Wires run through the hollow middle of every joint in a robot arm and twist up to 175° each way. Where they leave the joint they must be held still, and kept off metal edges, by this piece. Its datum is a step in the output flange, z into the joint.

- Flange: hole Ø10.6 below the step, Ø12 above it. A slot 3.2 wide reaches 6.6 from the axis. The hole ends at z = −4 in large joints and at z = −2 in small ones; one piece must suit both.
- Hollow shaft: its end, Ø11.98 with bore 8.9, stands at z = 1, and a sleeve of bore 7.6 ends there too.
- Wires: a bundle up to Ø4.4, strapped down with a cable tie beyond the flange.
- Greased wires; service for the arm's life.
- 9,000 a year.

Slippery, tough and unharmed by grease, acetal suits wires that move a little at every turn. At 9,000 a year it is moulded, parted at the collar.

A collar 1 mm thick and Ø11.7 lies between the step and the shaft's end, so the shaft holds it in without screw or glue. The bore is 7.5, close to the sleeve's, so the wires meet hardly any ledge.

Below the step only a 100° tongue continues, 1.4 mm thick at its root. It gives the tie something to pull against and leaves the other side open for the wires. It reaches z = −7.5, so 3.5 mm stands clear in a large joint and 5.5 in a small one, room for a tie in both. The tongue thins toward its end, and on a smooth back only friction would keep the tie from sliding off, beside greased wires. So its back has a groove 0.4 deep from z = −4.1 to −6.9 for a tie 2.5 wide. That leaves the tongue 0.8 mm thick there, and the mould needs a slide on that side.

A key 2.4 wide on the tongue enters the flange's slot and takes the wires' twist. It is 2 mm long, so it also fits the shorter hole.

The part in CadQuery (millimetres):

```python
"""Cable liner. Its collar is shut in under the hollow shaft and its sleeve; a key keeps it from turning.
The flange's step, z = 0 in the brief, lies at z = 2 here."""

import cadquery as cq

TUBE_D = 12
TUBE_FOOT = 3
LINER_HOLE, LINER_BORE, LINER_SEAT, LINER_TAB, LINER_KEY, LINER_KEY_W = 10.6, 7.5, 2, -5.5, 5, 3.2
LINER_GROOVE, LINER_GROOVE_DEPTH = (-4.9, -2.1), 0.4  # from and to, for a tie 2.5 wide

collar, neck = TUBE_D - 0.3, LINER_HOLE - 0.3

liner = (
    cq.Workplane("XY", origin=(0, 0, LINER_SEAT))
    .circle(collar / 2)
    .circle(LINER_BORE / 2)
    .extrude(TUBE_FOOT - LINER_SEAT)
)

# tongue for the harness tie
tongue = (
    cq.Workplane("XZ")
    .polyline([
        ((LINER_BORE + 0.2) / 2, LINER_TAB),
        ((neck - 0.2) / 2, LINER_TAB),
        (neck / 2, LINER_SEAT),
        (LINER_BORE / 2, LINER_SEAT),
    ])
    .close()
    .revolve(100, (0, 0), (0, 1))
    .rotate((0, 0, 0), (0, 0, 1), -50)
)

# keeps the tie on the tongue
groove = (
    cq.Workplane("XY", origin=(0, 0, LINER_GROOVE[0]))
    .circle(TUBE_D / 2)
    .circle((neck - 0.2) / 2 - LINER_GROOVE_DEPTH)
    .extrude(LINER_GROOVE[1] - LINER_GROOVE[0])
    .rotate((0, 0, 0), (0, 0, 1), 180)
)

key = cq.Workplane("XY", origin=(LINER_KEY, 0, 0)).box(
    1.4, LINER_KEY_W - 0.8, LINER_SEAT, centered=(True, True, False)
)

result = liner.union(tongue).cut(groove).union(key)
```
